This frame carries the upper half of a passive ankle exoskeleton on the left leg: hinges below, a cord clutch behind the calf. Measure from the ankle's centre, x rearward, z up.

The padded leg needs 48 mm each side of the middle up to z = 35, 45 mm near z = 110 and 62 mm above z = 300, and 77 mm behind. At each ankle side lies a hinge leaf, 4 mm thick, inner face at 48 mm, with a 25 mm head and an 11 mm arm straight up, tapped M4 at 18 and 27.5 mm. Outside it, from 53.15 to 57.15 mm, the foot's lower leaf turns about the same centre, with a 25 mm head too.

The clutch hangs from one M5 screw at x = 88, z = 347, by a lug that is 15 mm wide just below the screw. The screw goes into a threaded insert, 6 mm long, whose wider knurl is melted into a 6 mm hole in the frame. Its cord pulls toward x = 137, z = -34 with 200 N a stride and 316 N on a stair. A shin shell is fixed to the inner side at x = -6, z = 192 and x = -11, z = 325, by 5 mm posts with 10 mm heads. A strap buckle with an 8 mm square boss, 3 mm deep, sits on the outer side at x = 24, z = 330, turned in line with its strap, which climbs toward the rear at 41°. An M4 x 10 countersunk screw holds it from inside. Build ten a year, each for one person.

Two uprights and a band round the calf, printed as one piece in PA12 powder, follow the leg without a mould. Nylon is soft, so I make the section deep and hollow: up to 11.5 mm through the uprights, with an inner skin of 1.2 mm and an outer one of 1 to 1.3 mm. The solid rims round the hollow grow to 8 mm where the inner upright runs into the band, because the bending is greatest there. Six webs keep the band's hollow square round its corners.

Below z = 19, and round every screw, the frame is solid. The leaves sit flush in pockets on the inside with 3.2 mm of wall outside them. Holes of 6 mm on the inner face let the powder out, and the padding covers them.

The clutch's pad leans 6°, so that the pulley points at the spring's lower end. A slot 15.5 mm wide and 1 mm deep keeps the lug upright on its single screw.

The model, in build123d:

```python
"""Left shank frame."""

import functools
import math
from build123d import *

INNER, OUTER = 1, -1
SIDES = (OUTER, INNER)
ANKLE_HALF = 48  # inner face of the upper leaf: the pivots' heads stand 5.5 clear of ankle bones 80 wide
LEAF_T, LEAF_HEAD_D, LEAF_ARM_W, LEAF_ROOT_R = 4, 25, 11, 3.5
LEAF_HOLES = (18, 27.5)
LEAF_SCREW_HOLE = 4.5
LEAF_PLAY = 0.25  # round a leaf in its pocket
LEAF_WALL = 3.2  # frame between leaf and washer
UPPER_ARMS = (0,)
LEAF_HEAD_ROOM = 0.8
UPRIGHT_KNEES = [  # inner face: half width, height, radius
    (ANKLE_HALF, -12, 0), (ANKLE_HALF, 50, 400), (44, 110, 380), (62, 280, 400), (62, 380, 0),
]
CUFF_HALF = UPRIGHT_KNEES[-1][0]
BAND_BACK, BAND_R = 77, 52
BAND_ROWS = [  # height, thickness of the band and of the uprights' rear edge
    (4, 4), (200, 5.4), (257, 6.8), (303, 9), (328, 10.5), (349, 10), (372, 5.6),
]
BAND_CORNER_ANGLES, FRAME_SECTION_STEP = (14, 33, 52, 71, 88), 23
BAND_BOTTOM, BAND_TOP, BAND_LEVEL = 314, 361, 62  # the band is level behind BAND_LEVEL, and lies higher on the inner side
RIB_MIDDLE = {OUTER: 2, INNER: -3}
RIB_SHAPE = [(-30, -2.2), (-20, 0), (-10, 0.75), (0, 1), (10, 0.8), (20, 0.2)]  # place across the upright, share of the rib's height
RIB_EDGE_T = 4.4
RIB_ROWS = [(4, 8.4), (28, 9), (90, 11), (172, 11.5), (292, 10.5), (340, 9.5), (372, 5.4)]  # height, thickness in the middle
FRAME_WALL, HOLLOW_FROM, SOLID_STRIP_W, SOLID_STRIP_TO = 1.2, 19, 16, 38  # uprights and band are hollow, for stiffness in nylon
HOLLOW_ROWS = [(0, 1.2), (170, 1), (300, 1.3), (380, 1.3)]  # height, outer skin
HOLLOW_RIMS = {  # solid rim at each corner of the outline, up the front, round the band and down the rear: it follows the bending moment
    OUTER: (1.5, 1.5, 1.6, 2.6, 3, 1.8, 1.5, 1.5, 1.8, 5.5, 1.6, 1.5, 1.5),
    INNER: (1.5, 1.5, 1.6, 4, 4, 1.8, 1.5, 1.5, 1.8, 8, 2.6, 1.5, 1.5),
}
WEB_ANGLES, WEB_T, WEB_HOLE_D = (8, 32, 58), 1.6, 4  # webs across the band's hollow keep it square where it curves, and let the powder through
ESCAPE_D, ESCAPE_Z, ESCAPE_Y, ESCAPE_BAND_Z = 6, (50, 140, 230, 305), 20, 338  # ways out for the powder, under the liner
UPRIGHT_EDGES = {  # front edge upward, then rear edge downward: x, z, radius
    OUTER: (
        [(-16, 9, 3), (-18, 90, 200), (-16, 170, 200), (-14, 332, 25), (16, 354, 20)],
        [(23, 310, 11), (24, 170, 200), (22, 70, 200), (24, 16, 3)],
    ),
    INNER: (
        [(-18, 9, 5), (-21, 60, 100), (-20, 170, 200), (-23, 342, 25), (6, 365, 30)],
        [(14, 320, 13), (13, 230, 300), (16, 80, 200), (21, 17, 10)],
    ),
}
BACK_BEYOND = 110
CLUTCH_PAD_X, CLUTCH_PAD_W, CLUTCH_PAD_Z, CLUTCH_SLOT_W, CLUTCH_SLOT_DEPTH = 88, 21, (332, 357), 15.5, 1
CLUTCH_TILT = 6
MOUNT_Z = 347
INSERT_D = 6
SHELL_SCREWS = [(-6, 192), (-11, 325)]  # x, z on the inner upright
BINDER_HEAD_D = 10
BINDER_BARREL_D = 5
BINDER_DEPTH = 2.8
STRAP_RISE = 41
STRAP_Y, STRAP_BEND_X, STRAP_BEND_R, STRAP_BEND = -75, 2, 49, 54
BUCKLE_X, BUCKLE_Z = 24, 330
BUCKLE_W = 21
BUCKLE_FLOOR = 1.5
BUCKLE_BOSS_D, BUCKLE_BOSS_H, BUCKLE_SCREW, BUCKLE_SCREW_L, BUCKLE_SINK_D = 8, 3, 4, 10, 9
PLATE_T = 2.5


def polar(radius, angle, centre=(0, 0)):
    return Vector(*centre) + Vector(radius, 0).rotate(Axis.Z, angle)


def rounded(corners, closed=True):
    """A wire through corners (x, y, radius), each rounded by its own radius."""
    points, runs = [Vector(x, y) for x, y, _ in corners], []
    for k, (here, (_, _, radius)) in enumerate(zip(points, corners)):
        if not radius:
            runs.append((here, None, here))
            continue
        back, on = (points[k - 1] - here).normalized(), (points[(k + 1) % len(points)] - here).normalized()
        half = math.radians(back.get_angle(on)) / 2
        reach, crown = radius / math.tan(half), radius / math.sin(half) - radius
        runs.append((here + back * reach, here + (back + on).normalized() * crown, here + on * reach))
    return chained(runs, closed)


def chained(runs, closed=True):
    """Arcs (start, middle, end) or sharp points, with straight lines between them."""
    edges = []
    for k, (start, middle, end) in enumerate(runs):
        if middle is not None:
            edges.append(Edge.make_three_point_arc(start, middle, end))
        following = runs[(k + 1) % len(runs)][0]
        if (closed or k < len(runs) - 1) and (following - end).length > 1e-6:
            edges.append(Edge.make_line(end, following))
    return Wire(edges)


def eased(rows, at):
    """The row at that value of the first column, on curves that pass through the rows and never overshoot them."""
    k = max(i for i in range(len(rows) - 1) if i == 0 or rows[i][0] <= at)
    rates = [[(v - u) / (b[0] - a[0]) for u, v in zip(a, b)] for a, b in zip(rows, rows[1:])]
    slopes = [rates[0], *([2 * p * q / (p + q) if p * q > 0 else 0 for p, q in zip(a, b)] for a, b in zip(rates, rates[1:])), rates[-1]]
    h = rows[k + 1][0] - rows[k][0]
    t = (at - rows[k][0]) / h
    return [
        (1 + 2 * t) * (1 - t) ** 2 * a + t * (1 - t) ** 2 * h * p + t * t * (3 - 2 * t) * b + t * t * (t - 1) * h * q
        for a, b, p, q in zip(rows[k], rows[k + 1], slopes[k], slopes[k + 1])
    ]


def spline(points, closed=False, pace=None):
    """A curve through points; curves of one loft share their pace, so that the skin doesn't twist."""
    return Edge.make_spline(points, periodic=closed, parameters=pace or list(range(len(points) + closed)))


def pace_of(points):
    return [sum((b - a).length for a, b in zip(points[:k], points[1:])) for k in range(len(points))]


@functools.cache
def leaf_outline(arms, grow=0):
    """A hinge leaf: its round head, and an arm at each of the angles."""
    with BuildSketch() as outline:
        Circle(LEAF_HEAD_D / 2 + grow)
        for angle in arms:
            with Locations(polar(LEAF_HOLES[-1] / 2, angle)):
                SlotCenterToCenter(LEAF_HOLES[-1], LEAF_ARM_W + 2 * grow, rotation=angle)
        fillet([v for v in outline.vertices() if abs(Vector(v).length - LEAF_HEAD_D / 2 - grow) < 1e-3 and v.X > 1], LEAF_ROOT_R - grow)
    return outline.sketch.face()


def leaf_holes(arms):
    return [polar(radius, angle) for angle in arms for radius in LEAF_HOLES]


def upper_seat(side):
    """The upper leaf's inner face: z outward, x along its arm."""
    return Plane((0, side * ANKLE_HALF, 0), x_dir=(0, 0, 1), z_dir=(0, side, 0))


def side_trim(edges):
    """The body that trims a frame: each side's outline, carried from the middle outward."""
    with BuildPart() as trim:
        for side in SIDES:
            extrude(Plane.XZ * Face(rounded(edges[side])), amount=100, dir=(0, side, 0))
    return trim.part


def shifted(corners, by):
    """An open run of corners moved to its left, by one distance or one for each, with radii to match."""
    points, out = [Vector(x, y) for x, y, _ in corners], []
    for k, (here, (_, _, radius), by) in enumerate(zip(points, corners, by if isinstance(by, list) else [by] * len(corners))):
        before = (here - points[k - 1] if k else points[1] - here).normalized()
        after = (points[k + 1] - here).normalized() if k < len(points) - 1 else before
        moved = here + (before + after).rotate(Axis.Z, 90) * (by / (1 + before.dot(after)))
        out.append((moved.X, moved.Y, radius and max(radius - math.copysign(1, before.cross(after).Z) * by, 3)))
    return out


@functools.cache
def upright_line(inset=0):
    return rounded(shifted(UPRIGHT_KNEES, inset), closed=False)


@functools.cache
def half_width(z):
    """From the leg's middle to an upright's inner face, at that height."""
    return upright_line().distance_to_with_closest_points(Edge.make_line((0, z), (100, z)))[1].X


def band_plan(inset):
    half, back, radius = CUFF_HALF - inset, BAND_BACK - inset, BAND_R - inset
    return Face(rounded([(-100, -half, 0), (back, -half, radius), (back, half, radius), (-100, half, 0)]))


@functools.cache
def leg_room(inset):
    """The room inside the frame; a negative inset widens it, by the inner skin for instance."""
    knees = shifted(UPRIGHT_KNEES, inset)
    with BuildPart() as room:
        extrude(Plane.YZ * Face(rounded([*knees, *((-y, z, r) for y, z, r in reversed(knees))])), amount=90, both=True)
        extrude(band_plan(inset), amount=400, both=True, mode=Mode.INTERSECT)
    return room.part


def rib_points(side, z, proud=0):
    """Across an upright's outer face, from front to rear."""
    height, band = eased(RIB_ROWS, z)[1] - RIB_EDGE_T, eased(BAND_ROWS, z)[1]
    rise = lambda share: share * (height if share >= 0 else 1.5)
    thick = lambda x, share: max(RIB_EDGE_T + rise(share), band) if x > 0 else RIB_EDGE_T + rise(share)
    return [Vector(RIB_MIDDLE[side] + x, side * (half_width(z) + thick(x, share) + proud), z) for x, share in RIB_SHAPE]


def frame_points(z, proud=0):
    radius = BAND_R - CUFF_HALF + half_width(z) + eased(BAND_ROWS, z)[1] + proud
    corner = [(BAND_BACK - BAND_R + radius * math.sin(a), CUFF_HALF - BAND_R + radius * math.cos(a)) for a in map(math.radians, BAND_CORNER_ANGLES)]
    back = {side: [Vector(x, side * y, z) for x, y in corner] for side in SIDES}
    return [*rib_points(OUTER, z, proud), *back[OUTER], *back[INNER][::-1], *rib_points(INNER, z, proud)[::-1]]


def frame_sections(hollow=False):
    pace, levels = pace_of(frame_points(BAND_BOTTOM)), range(BAND_ROWS[0][0], BAND_ROWS[-1][0] + 1, FRAME_SECTION_STEP)
    rows = [frame_points(z, -eased(HOLLOW_ROWS, z)[1] if hollow else 0) for z in levels]
    return [Face(Wire([spline(points, pace=pace), Edge.make_line(points[-1], points[0])])) for points in rows]


def frame_edge(side):
    front, rear = UPRIGHT_EDGES[side]
    return [*front, (BAND_LEVEL, BAND_TOP, 100), (BACK_BEYOND, BAND_TOP, 0), (BACK_BEYOND, BAND_BOTTOM, 0), (BAND_LEVEL, BAND_BOTTOM, 100), *rear]


def shell_seat(x, z):
    """Where the shell is screwed to the inner upright: on the upright's outer face, z outward."""
    at = lambda x, z: Vector(x, eased([(p.X, p.Y) for p in rib_points(INNER, z)], x)[1], z)
    normal = (at(x, z + 4) - at(x, z - 4)).cross(at(x + 4, z) - at(x - 4, z))
    return Plane(at(x, z), x_dir=at(x, z + 4) - at(x, z - 4), z_dir=normal)


def on_strap(along, across=0, up=0):
    """A point of the strap, which climbs round the shin shell: along from the buckle's middle, up from its underside."""
    run, z, _ = Vector(along, across).rotate(Axis.Z, STRAP_RISE)
    bent = STRAP_BEND_X - BUCKLE_X - run
    turn = min(max(bent / STRAP_BEND_R, 0), math.radians(STRAP_BEND))
    out, on = Vector(-math.sin(turn), -math.cos(turn)), Vector(math.cos(turn), -math.sin(turn))
    return Vector(STRAP_BEND_X, STRAP_Y + STRAP_BEND_R, BUCKLE_Z + z) + out * (STRAP_BEND_R + up) - on * (bent - turn * STRAP_BEND_R)


def strap_plane(along):
    here = on_strap(along)
    return Plane(here, x_dir=on_strap(along + 0.01) - here, z_dir=on_strap(along, 0, 1) - here)


BUCKLE_SEAT = strap_plane(0).offset(-BUCKLE_FLOOR)
BUCKLE_SCREW_SEAT = strap_plane(0).offset(-BUCKLE_SCREW_L - 0.3).reverse()
MOUNT_SEAT = Plane((CLUTCH_PAD_X, 0, MOUNT_Z), x_dir=(0, 1, 0), z_dir=Vector(1, 0, 0).rotate(Axis.Y, -CLUTCH_TILT))
UP, DOWN = (Align.CENTER, Align.CENTER, Align.MIN), (Align.CENTER, Align.CENTER, Align.MAX)


def leaf_fixings(seat, arms):
    """Bosses, spot faces and holes for the screws of one leaf."""
    faces = [seat.offset(LEAF_T + LEAF_WALL).location * Location(at) for at in leaf_holes(arms)]
    with BuildPart() as bosses:
        with Locations(*faces):
            Cylinder(LEAF_ARM_W / 2 - 0.4, LEAF_WALL - 0.5, align=DOWN)
    with BuildPart() as holes:
        with Locations(*faces):
            Cylinder(LEAF_ARM_W / 2 - 0.6, 4, align=UP)
            Cylinder(LEAF_SCREW_HOLE / 2, LEAF_WALL + 1, align=DOWN)
    return bosses.part, holes.part


def shank_hollow():
    """The room between the frame's two skins. It stays solid wherever a screw clamps."""
    with BuildPart() as hollow:
        loft(frame_sections(hollow=True))
        add(leg_room(-FRAME_WALL), mode=Mode.SUBTRACT)
        add(side_trim({side: shifted(frame_edge(side), [-rim for rim in HOLLOW_RIMS[side]]) for side in SIDES}), mode=Mode.INTERSECT)
        Box(200, 200, 2 * HOLLOW_FROM, mode=Mode.SUBTRACT)
        Box(SOLID_STRIP_W, 200, 2 * SOLID_STRIP_TO, mode=Mode.SUBTRACT)
        with Locations(*(shell_seat(x, z) for x, z in SHELL_SCREWS)):
            Cylinder(BINDER_HEAD_D / 2 + 2, 24, mode=Mode.SUBTRACT)
        with Locations(BUCKLE_SEAT):
            Cylinder(BUCKLE_SINK_D / 2 + 3, 24, mode=Mode.SUBTRACT)
        with Locations((CLUTCH_PAD_X, 0, CLUTCH_PAD_Z[0] + 1)):
            Box(24, CLUTCH_SLOT_W - 1, 40, align=UP, mode=Mode.SUBTRACT)
        for side in SIDES:
            for angle in WEB_ANGLES:
                out = polar(1, side * (90 - angle))
                middle = Vector(BAND_BACK - BAND_R, side * (CUFF_HALF - BAND_R), ESCAPE_BAND_Z) + out * (BAND_R + eased(BAND_ROWS, ESCAPE_BAND_Z)[1] / 2)
                with BuildSketch(Plane(middle, x_dir=out, z_dir=out.rotate(Axis.Z, 90))):
                    Rectangle(16, 80)
                    Circle(WEB_HOLE_D / 2, mode=Mode.SUBTRACT)
                extrude(amount=WEB_T / 2, both=True, mode=Mode.SUBTRACT)
            with Locations(*(Plane((RIB_MIDDLE[side], side * half_width(z), z), z_dir=(0, side, 0)) for z in ESCAPE_Z)):
                Cylinder(ESCAPE_D / 2, 4 * FRAME_WALL)
            with Locations(Plane((BAND_BACK, side * ESCAPE_Y, ESCAPE_BAND_Z), z_dir=(1, 0, 0))):
                Cylinder(ESCAPE_D / 2, 4 * FRAME_WALL)
    return hollow.part


@functools.cache
def make_left_shank_frame():
    with BuildPart() as frame:
        loft(frame_sections())
        add(leg_room(0), mode=Mode.SUBTRACT)
        add(side_trim({side: frame_edge(side) for side in SIDES}), mode=Mode.INTERSECT)
        add(shank_hollow(), mode=Mode.SUBTRACT)
        for side in SIDES:
            bosses, holes = leaf_fixings(upper_seat(side), UPPER_ARMS)
            add(bosses)
            add(holes, mode=Mode.SUBTRACT)
            extrude(upper_seat(side).offset(-1) * leaf_outline(UPPER_ARMS, LEAF_PLAY), amount=LEAF_T + 1, dir=(0, side, 0), mode=Mode.SUBTRACT)
            with Locations(upper_seat(side)):
                Cylinder(LEAF_HEAD_D / 2 + LEAF_HEAD_ROOM, 30, mode=Mode.SUBTRACT)  # clears the lower leaf's head
        # Pad for the clutch, with a slot that keeps its lug upright
        with BuildSketch(MOUNT_SEAT.offset(CLUTCH_SLOT_DEPTH)):
            with Locations((0, sum(CLUTCH_PAD_Z) / 2 - MOUNT_Z)):
                RectangleRounded(CLUTCH_PAD_W, CLUTCH_PAD_Z[1] - CLUTCH_PAD_Z[0], 4)
        extrude(amount=BAND_BACK + FRAME_WALL - CLUTCH_PAD_X)
        with Locations(MOUNT_SEAT):
            Box(CLUTCH_SLOT_W, 50, PLATE_T, align=UP, mode=Mode.SUBTRACT)
            Cylinder(INSERT_D / 2, 13, align=DOWN, mode=Mode.SUBTRACT)
        # Pad for the buckle, with a socket for its square boss
        with Locations(BUCKLE_SEAT):
            Cylinder(BUCKLE_W / 2 - 0.5, 5, align=DOWN)
            Box(BUCKLE_BOSS_D + 0.4, BUCKLE_BOSS_D + 0.4, BUCKLE_BOSS_H + 0.3, align=DOWN, mode=Mode.SUBTRACT)
            Cylinder(LEAF_SCREW_HOLE / 2, 12, align=DOWN, mode=Mode.SUBTRACT)
        with Locations(BUCKLE_SCREW_SEAT):
            Cone(BUCKLE_SCREW / 2, BUCKLE_SINK_D / 2, (BUCKLE_SINK_D - BUCKLE_SCREW) / 2, align=DOWN, mode=Mode.SUBTRACT)
            Cylinder(BUCKLE_SINK_D / 2, 4, align=UP, mode=Mode.SUBTRACT)
        for x, z in SHELL_SCREWS:
            with Locations(shell_seat(x, z)):
                Cylinder(BINDER_HEAD_D / 2 + 0.5, 1.5, align=DOWN)
                Cylinder(BINDER_HEAD_D / 2 + 0.3, 3, align=UP, mode=Mode.SUBTRACT)
                Cylinder(BINDER_BARREL_D / 2 + 0.15, 12, align=DOWN, mode=Mode.SUBTRACT)
            with Locations(shell_seat(x, z).offset(-BINDER_DEPTH)):
                Cylinder(BINDER_HEAD_D / 2 + 0.3, 10, align=DOWN, mode=Mode.SUBTRACT)
    return frame.part


result = make_left_shank_frame()
```
